This is the middle leg of a three-legged transformer core. It carries alternating flux at 50 Hz between an upper and a lower yoke whose centre lines lie 565 mm apart. The yokes will be cut to match whatever section and joint you choose, and are as deep as your widest strip.

A coil assembly 400 mm high slides over the leg, and needs 5 mm of free oil between it and each yoke. Its bore is 166 mm; leave about 3 mm all round for bands and wedges. The coils produce 6.6 V a turn. Keep the flux density between 1.5 and 1.7 T, and the idle loss low. The leg stands in oil at up to about 100 °C. Yearly need: 600.

The bore less its margin leaves a circle of 160 mm. Seven strip widths, from 155 down to 40 mm, fill 93% of it, with a stack 154 mm deep. Net of lacquer that is 181 cm² of steel, and 6.6 / (4.44 x 50 x 0.0181) gives 1.64 T.

The widest strip is also the yokes' depth: 565 - 155 = 410 mm of window, which is just the coil and its two gaps.

I use grain-oriented steel 0.27 mm thick, with the grain along the leg. Thin sheets keep eddy currents small. Flux crosses the grain badly, so both ends are cut to a 90 degree point. Each 45 degree flank meets a yoke strip, and the flux turns at the joint. On average the points reach the yokes' centre lines, so each strip is 565 mm from tip to tip.

With all strips at one height, their joints fall in line and nothing bridges the air gap. The slanting joint spreads the leg's flux to 1.64 / √2 = 1.16 T, so a gap of 0.1 mm takes 1.16 / (4π x 10⁻⁷) x 0.0001 = 92 ampere-turns, which raises the idle current and loss. So I stagger the strips lengthwise in step laps, pair by pair, at -6, -3, 0, 3 and 6 mm in turn. Each joint is then bridged by the strips beside it. Strips of one width stay alike, and the leg is 565 + 2 x 6 = 577 mm over all.

I ask the yokes' designer to let the notches follow, pair by pair: where a strip lies 6 mm high, the upper notch is 6 mm deeper and the lower one 6 mm shallower.

Strips are sheared to length and angle, then stacked; the outline needs no other tool.

The part in CadQuery (millimetres):

```python
"""Centre limb."""

import cadquery as cq

PACKETS = ((155, 39), (145, 67), (130, 93), (115, 111), (95, 128), (70, 143), (40, 154))  # strip width, stack over all
CORE_W = PACKETS[0][0]
LIMB_H = 410
YOKE_SPAN = LIMB_H + CORE_W
LAPS = (-6, -3, 0, 3, 6)  # pairs of strips are shifted along the leg by these in turn, so that they bridge each other's joints
PAIR_T = 0.557  # two strips of 0.27 with their lacquer


def stacked(shape):
    """The solid of a stack in step laps; shape gives the outline of a strip from its half width."""
    stack, inside, laid = cq.Workplane("YZ"), 0, 0
    for width, thickness in PACKETS:
        build = (thickness - inside) / 2
        pairs = round(build / PAIR_T)
        for i in range(pairs):
            x, lap = inside / 2 + i * build / pairs, LAPS[(laid + i) % len(LAPS)]
            for side in (1, -1):  # with the sign turned too, the laps run on through the middle
                pair = cq.Workplane("YZ", origin=(side * x, 0, side * lap)).polyline(shape(width / 2)).close().extrude(side * build / pairs)
                stack = stack.add(pair)
        inside, laid = thickness, laid + pairs
    return stack.combine(clean=False)


z = YOKE_SPAN / 2

result = stacked(lambda h: [(0, -z), (h, h - z), (h, z - h), (0, z), (-h, z - h), (-h, h - z)])
```
